Where a 690 V switch opens, the arc has to be drawn off the moving blades, cut into short lengths and cooled by five of these plates at each break, set radially to the shaft and 4.6 degrees apart. The blades sweep through the plates as a pair, reaching 35 mm from the shaft and about 11 mm wide over their tips, and must not touch them. Each plate is carried by two 1 mm laminate sides, 22 mm apart, with slots 2.2 × 1.2 mm at 33 and 45 mm from the shaft and only 0.6 mm of free room outside them, while an outer wall 53.8 mm from the shaft must be left clear for hot gas to escape; 3,000,000 plates are needed a year.

Steel attracts an arc magnetically, so a notched steel plate pulls it in without any other means. At three million a year the plate is a flat stamping, 0.91 mm DC01, zinc plated against rust.

The notch is 15 mm wide as far as 36.5 mm from the shaft, which leaves about 2 mm on each side of the blades and more beyond their tips. It then narrows to 3 mm at 42 mm and leads the arc away from the blades, toward the 6 mm of solid metal behind.

The plate runs from 31 to 48 mm. At the inner edge the gap to the next one is 2 × 31 × sin 2.3° − 0.91 = 1.6 mm, and it widens to 2.9 mm at the outer edge, where the gas leaves.

Two tabs on each side pass through the laminate and are staked into heads 3 mm wide, too wide to pull back through the 2.2 mm slots. The soft steel allows this, and no screws are needed. The heads stand 0.45 mm proud, inside the 0.6 mm available.

The part in CadQuery (millimetres):

```python
"""Splitter plate."""

import cadquery as cq

CHUTE_W = 24
LAMINATE = 1
CHUTE_IN = CHUTE_W / 2 - LAMINATE
SPLITTER_T, SPLITTER_FROM, SPLITTER_TO = 0.91, 31, 48
THROAT_W, THROAT_TO, THROAT_END, THROAT_TIP = 15, 36.5, 42, 3
TAB_W, TAB_AT, HEAD_W, HEAD_H = 1.6, (33, 45), 3, 0.45


def both_sides(half):
    """The corners (x, y) of an outline, from those of its +X half."""
    return half + [(-x, y) for x, y in reversed(half)]


plate = (
    cq.Workplane("XY")
    .polyline(
        both_sides(
            [
                (THROAT_TIP / 2, THROAT_END),
                (THROAT_W / 2, THROAT_TO),
                (THROAT_W / 2, SPLITTER_FROM),
                (CHUTE_IN, SPLITTER_FROM),
                (CHUTE_IN, SPLITTER_TO),
            ]
        )
    )
    .close()
    .extrude(SPLITTER_T / 2, both=True)
)

# Round the outer corners, then the throat
plate = plate.edges("|Z").edges("<Y or >Y").fillet(0.5)
plate = plate.edges("|Z").filter(lambda e: abs(e.Center().y - THROAT_TO) < 0.01).fillet(2)
plate = plate.edges("|Z").filter(lambda e: abs(e.Center().y - THROAT_END) < 0.01).fillet(1)

# Tabs through the chute walls, with their staked heads outside
tab_x = CHUTE_IN + LAMINATE / 2
head_x = CHUTE_W / 2 + HEAD_H / 2
tabs = (
    cq.Workplane("XY")
    .pushPoints([(s * tab_x, y) for s in (-1, 1) for y in TAB_AT])
    .box(LAMINATE, TAB_W, SPLITTER_T)
)
heads = (
    cq.Workplane("XY")
    .pushPoints([(s * head_x, y) for s in (-1, 1) for y in TAB_AT])
    .box(HEAD_H, HEAD_W, SPLITTER_T)
)

result = plate.union(tabs).union(heads)
```
